A toy robot's chest needs a contrasting trim piece low on its left side, which also forms the front half of a hose outlet; 100,000 a year. Measured in mm from the robot's middle and the floor, the chest has a bed 1.1 deep for it with corners at (5.5, 207), (12, 213), (14, 219), (19, 223.5), (30, 228), (40, 235), (47, 243), (54.5, 243) and (54.5, 207), ending at the seam with the back shell, and 3 mm holes at (21, 217) and (34, 226). The 4 mm hose leaves in the seam plane from (37, 221), outward and 35° down; its collar has a 5.4 mm neck 2.4 long through the wall, then a flange 7 across and 1.2 long, while the chest itself takes any pull on the hose, so the trim sees only fingers and knocks, and must not be prised off.

The piece is a skin that follows the chest, so I mould it in ABS, dyed through, and glue it in its bed. It is 1.15 mm thick and stands 0.1 mm proud. A gap of 0.15 mm all round lets it drop in, and two 2.8 mm pegs place it in the holes.

The outlet is half a stepped tube, 12 mm across and then 8 mm, and ends 8 mm from its start. It is split in the seam plane, so the hose and its collar are laid in from behind and the back shell closes them in. Inside, it has room for the collar's neck and outer flange, then narrows to 4.2 mm round the hose.

Where the chest curves away, the slanted upper edge would run out thin. A land of 0.5 mm blunts it, which suits both fingers and mould. The whole piece leaves a two-part mould along one direction, outlet included.

The part in build123d (millimetres):

```python
"""Left flank."""

import math
from bisect import bisect
from functools import cache
from itertools import accumulate
from build123d import *

FRONT = 1
DRAFT, RIB_DRAFT, PIN_DRAFT = 1.5, 0.6, 0.7  # flanks lean so far
PLAY = 0.2  # of a peg in its hole
INLAY = 1.1  # depth of the beds that trim lies in
FAR = 60  # beyond every shell
TORSO = [(193, -29, 29, 23, 28, 2.6), (206, -31.5, 31.5, 25, 31, 2.6), (214, -34.5, 34.5, 27, 33.5, 2.6), (224, -42, 42, 32, 37, 2.8), (235, -49.5, 49.5, 36, 40, 3.1),
         (250, -54.5, 54.5, 37.5, 41.5, 4), (265, -56, 56, 37.5, 41.5, 4), (276, -55, 55, 37, 39.5, 3.8), (285, -51.5, 51.5, 34, 35, 3.7), (291, -44, 44, 28, 28, 3.1), (294.5, -33, 33, 22, 22, 2.5)]
LENS_Y = 255
FLANK = [(5.5, 207), (12, 213), (14, 219), (19, 223.5), (30, 228), (40, 235), (47, 243), (54.5, 243), (54.5, 207)]
FLANK_LAND = [(22, 35.3), (30, 32.8), (35, 32), (40, 30.4), (50, 28.8)]  # X, Z: a land of 0.5 blunts the flank's slanted upper edge
PORT_AT, PORT_SLANT, PORT_D, PORT_LENGTH, HOSE_D = (37, 221), -35, 12, 8, 4
PORT_STEP, NIPPLE_D = 5, 8
HOSE_COLLAR = [(8, 2), (5.4, 2.4), (7, 1.2)]  # inner flange, neck and outer flange, each across and long; the halves close round the neck
PORT_WALL = -0.1
PEG_D = 3
FLANK_PEGS = [(21, 217), (34, 226)]


def sin(degrees):
    return math.sin(math.radians(degrees))


def cos(degrees):
    return math.cos(math.radians(degrees))


def tan(degrees):
    return math.tan(math.radians(degrees))


def polar(r, angle, centre=(0, 0)):
    return centre[0] + r * cos(angle), centre[1] + r * sin(angle)


def smooth(rows, count):
    """Rows at even steps, on curves that pass through the given ones and never overshoot them."""
    steps = [math.hypot(b[0] - a[0], max(abs(v - u) for u, v in zip(a[1:4], b[1:4]))) for a, b in zip(rows, rows[1:])]
    rates = [[(v - u) / h for u, v in zip(a, b)] for a, b, h in zip(rows, rows[1:], steps)]
    slopes = [rates[0], *([2 * p * q / (p + q) if p * q > 0 else 0 for p, q in zip(a, b)] for a, b in zip(rates, rates[1:])), rates[-1]]
    out = []
    for i in range(count):
        s, k = i * sum(steps) / (count - 1), 0
        while k < len(steps) - 1 and s > steps[k]:
            s, k = s - steps[k], k + 1
        t, h = s / steps[k], steps[k]
        out.append([(1 + 2 * t) * (1 - t) ** 2 * a + t * (1 - t) ** 2 * h * p + t * t * (3 - 2 * t) * b + t * t * (t - 1) * h * q
                    for a, b, p, q in zip(rows[k], rows[k + 1], slopes[k], slopes[k + 1])])
    return out


def inset_rows(rows, inset, open_below):
    """The rows of the surface that lies so far inside."""
    if not inset:
        return rows
    fine, way = smooth(rows, 1500), math.copysign(1, inset)
    low, high = rows[0][0] + (-inset if open_below else inset), rows[-1][0] - inset
    out = []
    for row in smooth(rows, 40):
        y = low + (row[0] - rows[0][0]) * (high - low) / (rows[-1][0] - rows[0][0])
        at = max(y, rows[0][0])
        near = [(q, math.sqrt(max(inset ** 2 - (q[0] - at) ** 2, 0))) for q in fine if abs(q[0] - at) <= abs(inset) + 1e-6]
        out.append((y, way * max(way * q[1] + d for q, d in near), *(way * min(way * q[k] - d for q, d in near) for k in (2, 3)), row[4]))
    return out


def section(y, x0, x1, depth, n, base, slope, tilt, side):
    """Half a rounded outline from the base line to its depth; slope is the draft of its flanks, tilt that of an end."""
    middle, half, high = (x0 + x1) / 2, (x1 - x0) / 2, depth - base
    lean = min(slope * high, 0.6 * half)
    fine = []
    for k in range(401):
        c, rise = cos(k * 0.45), sin(k * 0.45) ** (2 / n) if 0 < k < 400 else 0
        fine.append(Vector(middle + (half - lean * rise) * math.copysign(abs(c) ** (2 / n), c), y + tilt * high * rise, side * (base + high * rise)))
    run = [0, *accumulate((b - a).length for a, b in zip(fine, fine[1:]))]
    spots = [(bisect(run, s := run[-1] * k / 16) - 1, s) for k in range(1, 16)]
    points = [fine[0], *(fine[i] + (fine[i + 1] - fine[i]) * ((s - run[i]) / (run[i + 1] - run[i])) for i, s in spots), fine[-1]]
    ways = [Vector(-lean, way * tilt * high, way * side * high).normalized() * (run[-1] / 16) for way in (1, -1)]
    return Wire([Edge.make_spline(points, ways, parameters=list(range(17)), scale=False), Edge.make_line(fine[-1], fine[0])])


def flat_seam(y):
    return 0


def body(rows, side, inset=0, open_below=False, seam=flat_seam):
    """The drafted half of a sculpted body on that side, reaching a little past its seam; with inset, the same surface further in."""
    rows = [(y, x0, x1, depths[side > 0], n) for y, x0, x1, *depths, n in rows]
    rows = smooth(inset_rows(rows, inset, open_below), min(4 * len(rows) - 4, 24))
    wires = []
    for k, row in enumerate(rows):
        a, b = rows[max(k - 1, 0)], rows[min(k + 1, len(rows) - 1)]
        steep = min(math.hypot(1, max(abs(b[1] - a[1]), abs(b[2] - a[2])) / (b[0] - a[0])), 4)
        tilt = tan(DRAFT) * (1 - 2 * k / (len(rows) - 1))
        wires.append(section(*row, side * seam(row[0]) - 0.8 - 0.3 * inset, tan(DRAFT) * steep, tilt, side))
    return Solid.make_loft(wires)


def shifted(points, by, closed=True):
    """A polygon with every side moved to its left."""
    out = []
    for k, p in enumerate(points):
        sides = [(points[k - 1], p), (p, points[(k + 1) % len(points)])]
        sides = sides if closed else sides[k == 0:1 if k == len(points) - 1 else 2]
        normals = [Vector(a[1] - b[1], b[0] - a[0]).normalized() for a, b in sides]
        mitre = (normals[0] + normals[-1]) / (1 + normals[0].dot(normals[-1]))
        out.append((p[0] + by * mitre.X, p[1] + by * mitre.Y))
    return out


def outline(points, grow=0, corner=0):
    """A flat face through the points, grown all round, with rounded corners."""
    if sum(a[0] * b[1] - a[1] * b[0] for a, b in zip(points, points[1:] + points[:1])) < 0:
        points = points[::-1]
    face = Face(Wire.make_polygon(shifted(points, -grow)))
    return face.fillet_2d(corner, face.vertices()) if corner else face


def oblong(x0, x1, y0, y1):
    return [(x0, y0), (x1, y0), (x1, y1), (x0, y1)]


def prism(points, z0, z1, grow=0, corner=0, draft=0):
    """An outline drawn from z0 to z1, narrowing by its draft on the way."""
    foot = outline(points, grow, corner).moved(Pos(0, 0, z0))
    if not draft:
        return Solid.extrude(foot, (0, 0, z1 - z0))
    loss = abs(z1 - z0) * tan(draft)
    top = outline(points, grow - loss, corner and max(corner - loss, 0.3)).moved(Pos(0, 0, z1))
    return Solid.make_loft([foot.outer_wire(), top.outer_wire()], ruled=True)


def post(at, d, z0, z1, draft=0):
    """A round post or pin along Z, d across at z0, narrowing by its draft toward z1."""
    plane = Plane((*at, z0), x_dir=(cos(37), sin(37), 0), z_dir=(0, 0, z1 - z0))
    if not draft:
        return Solid.make_cylinder(d / 2, abs(z1 - z0), plane)
    return Solid.make_cone(d / 2, d / 2 - abs(z1 - z0) * tan(draft), abs(z1 - z0), plane)


def spun(runs, at=(0, 0), heading=90, side=1, inset=0):
    """A body of revolution about a line of the seam plane. runs: lines and curves of (radius, distance along), from the axis round to the axis."""
    points = [runs[0][0], *(p for run in runs for p in run[1:])]
    points = shifted(points, inset if points[-1][1] > points[0][1] else -inset, closed=False)
    points[0], points[-1] = (0, points[0][1]), (0, points[-1][1])
    points = [Vector(*polar(s, heading, at), -side * r) for r, s in points]
    ends = list(accumulate((len(run) - 1 for run in runs), initial=0))
    edges = [Edge.make_line(points[a], points[b]) if b == a + 1 else Edge.make_spline(points[a:b + 1]) for a, b in zip(ends, ends[1:])]
    return Solid.revolve(Face(Wire([*edges, Edge.make_line(points[-1], points[0])])), 360, Axis((*at, 0), (*polar(1, heading), 0)))


def lines(*points):
    return [[a, b] for a, b in zip(points, points[1:])]


def depth_at(rows, side, x, y):
    """How deep a sculpted body is at that place."""
    _, x0, x1, depth, n = min(smooth([(h, a, b, d[side > 0], n) for h, a, b, *d, n in rows], 200), key=lambda row: abs(row[0] - y))
    return depth * max(1 - abs((2 * x - x0 - x1) / (x1 - x0)) ** n, 0) ** (1 / n)


def bed(points, side=1, grow=0, corner=0, start=-3):
    """An outline that opens toward the outside: the walls of a bed, and the edges of the trim that lies in it."""
    return prism(points, side * start, side * FAR, grow, corner, -RIB_DRAFT)


def beyond_seam(side):
    return prism(oblong(-200, 200, -200, 400), 0, -side * FAR)


def skin(rows, side, points, out, under, pegs=(), **how):
    """Trim: the layer of a sculpted body within an outline, with pegs behind it."""
    behind = body(rows, side, under, **how)
    if pegs:
        behind = behind.cut(*(post(at, PEG_D - PLAY, side * (depth_at(rows, side, *at) - 5), side * FAR, -PIN_DRAFT) for at in pegs))
    return (body(rows, side, out, **how) & points).cut(behind)


@cache
def trunk(side, inset=0):
    return body(TORSO, side, inset, open_below=True)


def port_heading(way):
    return 90 - way * (90 - PORT_SLANT)


def hose_port(way, side):
    r, nipple = PORT_D / 2, NIPPLE_D / 2
    steps = lines((0, -0.5), (r, -0.5), (r, PORT_STEP - 0.8), (r - 0.8, PORT_STEP), (nipple, PORT_STEP + 0.2), (nipple, PORT_LENGTH - 0.7), (nipple - 0.7, PORT_LENGTH), (0, PORT_LENGTH + 0.2))
    return spun(steps, (way * PORT_AT[0], PORT_AT[1]), port_heading(way), side)


def collar_seat(wall, end, at, heading, side):
    """The way for a hose and its collar, along a line of the seam plane."""
    (inner, behind), (neck, long), (outer, ahead), r = *((d / 2 + 0.05, z) for d, z in HOSE_COLLAR), HOSE_D / 2 + 0.1
    steps = [(0, -behind - 2), (inner, -behind - 1.5), (inner, 0), (neck, 0.04), (neck, long - 0.08), (outer, long - 0.04), (outer, long + ahead + 0.1), (r, long + ahead + 0.2), (r, end - wall), (0, end - wall + 0.2)]
    return spun(lines(*((r, wall + z) for r, z in steps)), at, heading, side)


def hose_way(way, side):
    return collar_seat(PORT_WALL, PORT_LENGTH + 2, (way * PORT_AT[0], PORT_AT[1]), port_heading(way), side)


@cache
def make_left_flank():
    with BuildPart() as part:
        add(skin(TORSO, FRONT, bed(FLANK, FRONT, -0.15), -0.1, INLAY - 0.05, FLANK_PEGS, open_below=True))
        add(hose_port(1, FRONT).cut(trunk(FRONT, 0.5)))
        add([beyond_seam(FRONT), hose_way(1, FRONT)], mode=Mode.SUBTRACT)
        add(Plane.XZ * prism([*FLANK_LAND, (FLANK_LAND[-1][0], FAR), (FLANK_LAND[0][0], FAR)], -FLANK[0][1], -LENS_Y), mode=Mode.SUBTRACT)
    return part.part


result = make_left_flank()
```
